The command receiver of our training drone sits at the tail, between two propeller rings, and needs a roof. The receiver is a board of 24 x 11 mm that hangs by 1 mm foam tape, parts downward, with its centre 10.5 mm behind the datum. A thin coaxial aerial lead leaves it rearward, 8 mm to the left of centre, and must be guided clear of the edges.

Datum: midway between two M2 clearance holes, 16 mm apart across the drone, at the height of the rings' top edges. The holes go through a web whose upper face is 8 mm lower, and screws come from below. The rings' walls are 2.4 mm thick and about 30 mm apart at the closest. Nothing may stand over their bores, where propellers lift out. Expect rain, knocks and cable tugs by hand. Yearly need: 400.

A roof, two long bosses and a sideways tube in one small piece would need a slide in a mould. At 400 a year I print it in PA12 by laser sintering.

The hood is 33 x 24 mm and 7 mm high, with 1.5 mm walls. At that width it rests on both rings' walls and stops about 1 mm short of their bores. Inside there is 30 x 21 mm, so the receiver hangs from the ceiling behind the bosses.

The two bosses are 6.2 mm thick and run from the ceiling down to the web, so the screws pull on solid columns and not on the thin roof. Holes of 3 mm take brass M2 inserts. At the back a snout 10 mm long, with a 3.2 mm bore, leads the coaxial cable out 3.5 mm above the rings. The snout alone doesn't hold the cable, which is 1.4 mm thick and slides in the bore. Tape on the drone's tail bumper holds it only after nearly 50 mm more, so a tug by hand on the loop between could pull its snap-on plug off the receiver. A tongue 6 mm wide and 2.5 mm thick therefore runs over the snout and 8 mm past its mouth, its underside 0.1 mm above the bore's roof and its end rounded. It is notched at both edges for a 2.5 mm cable tie, which clamps the cable up against it. Below the cable, the tongue would catch rain and lead it into the bore.

The part in OpenSCAD (millimetres):

```openscad
// Receiver hood, where it sits on the drone: z = 0 is the floor, y = 0 the drone's middle, +y the tail, +x left. The brief's datum is at (0, 82, 94).

$fn = 96;

PLATE_Z = 50;
PLATE_T = 3;
DECK = PLATE_Z + PLATE_T;
STANDOFF_H = 30;
GUARD_Z = DECK + STANDOFF_H;
GUARD_H = 11;
GUARD_TOP = GUARD_Z + GUARD_H;
WEB_T = 3;
BOSS_M2 = 6.2;
HOOD_W = 33;
HOOD_L = 24;
HOOD_H = 7;
HOOD_Y = 89;
HOOD_WALL = 1.5;
HOOD_SCREWS = [[-8, 82], [8, 82]];
SNOUT_X = 8;
SNOUT_Z = GUARD_TOP + 3.5;
SNOUT_D = 7;
SNOUT_L = 10;
LEAD_TONGUE_W = 6;
LEAD_TONGUE_L = 8;  // counts from the snout's mouth
LEAD_TONGUE_T = 2.5;
TIE_NOTCH_W = 3;  // for a 2.5 mm cable tie
TIE_NOTCH_DEPTH = 1;

CORNER_R = 2;
EDGE_R = 1;
eps = 0.01;

web = GUARD_Z + WEB_T;
back = HOOD_Y + HOOD_L / 2;

module discs(centres, d, h) {
    for (c = centres)
        translate(c) cylinder(d = d, h = h);
}

// Upright post with a rounded top edge, one for each corner of the hood
module corner_post() {
    rotate_extrude()
        polygon(concat(
            [[0, 0], [CORNER_R, 0]],
            [for (a = [0:3.75:90])
                [CORNER_R - EDGE_R + EDGE_R * cos(a), HOOD_H - EDGE_R + EDGE_R * sin(a)]],
            [[0, HOOD_H]]
        ));
}

module shell() {
    translate([0, HOOD_Y, GUARD_TOP])
        hull()
            for (x = [-1, 1], y = [-1, 1])
                translate([x * (HOOD_W / 2 - CORNER_R), y * (HOOD_L / 2 - CORNER_R), 0])
                    corner_post();
}

// Strip along +y, its far corners rounded
module strip(w, l) {
    hull() {
        translate([-w / 2, 0]) square([w, l - EDGE_R]);
        for (side = [-1, 1])
            translate([side * (w / 2 - EDGE_R), l - EDGE_R]) circle(EDGE_R);
    }
}

module tongue() {
    length = HOOD_WALL + SNOUT_L + LEAD_TONGUE_L;
    difference() {
        translate([SNOUT_X, back - HOOD_WALL, SNOUT_Z + 1.7 + LEAD_TONGUE_T / 2])
            intersection() {
                linear_extrude(2 * LEAD_TONGUE_T, center = true)
                    strip(LEAD_TONGUE_W, length);
                rotate([0, -90, 0])
                    linear_extrude(2 * LEAD_TONGUE_W, center = true)
                        strip(LEAD_TONGUE_T, length);
            }
        for (side = [-1, 1])
            translate([
                SNOUT_X + side * LEAD_TONGUE_W / 2 - TIE_NOTCH_DEPTH,
                back + SNOUT_L + LEAD_TONGUE_L / 2 - TIE_NOTCH_W / 2,
                SNOUT_Z
            ])
                cube([2 * TIE_NOTCH_DEPTH, TIE_NOTCH_W, 2 * LEAD_TONGUE_T]);
    }
}

module hood() {
    difference() {
        union() {
            difference() {
                union() {
                    shell();
                    // The aerial's lead is tied up against this tongue, which clears the bore's roof by 0.1
                    tongue();
                    translate([SNOUT_X, back - 1, SNOUT_Z])
                        rotate([-90, 0, 0])
                            cylinder(r = SNOUT_D / 2 - 0.2, h = SNOUT_L + 1);
                }
                translate([SNOUT_X, back - 1 - (SNOUT_L + 1), SNOUT_Z])
                    rotate([-90, 0, 0])
                        cylinder(r = 1.6, h = 2 * SNOUT_L + 2 + eps);
                translate([-HOOD_W / 2 + HOOD_WALL, HOOD_Y - HOOD_L / 2 + HOOD_WALL, GUARD_TOP - eps])
                    cube([HOOD_W - 2 * HOOD_WALL, HOOD_L - 2 * HOOD_WALL, HOOD_H - HOOD_WALL + eps]);
            }
            translate([0, 0, web])
                discs(HOOD_SCREWS, BOSS_M2, GUARD_TOP + HOOD_H - HOOD_WALL - web + eps);
        }
        translate([0, 0, web - eps])
            discs(HOOD_SCREWS, 3, 6 + eps);
    }
}

hood();
```
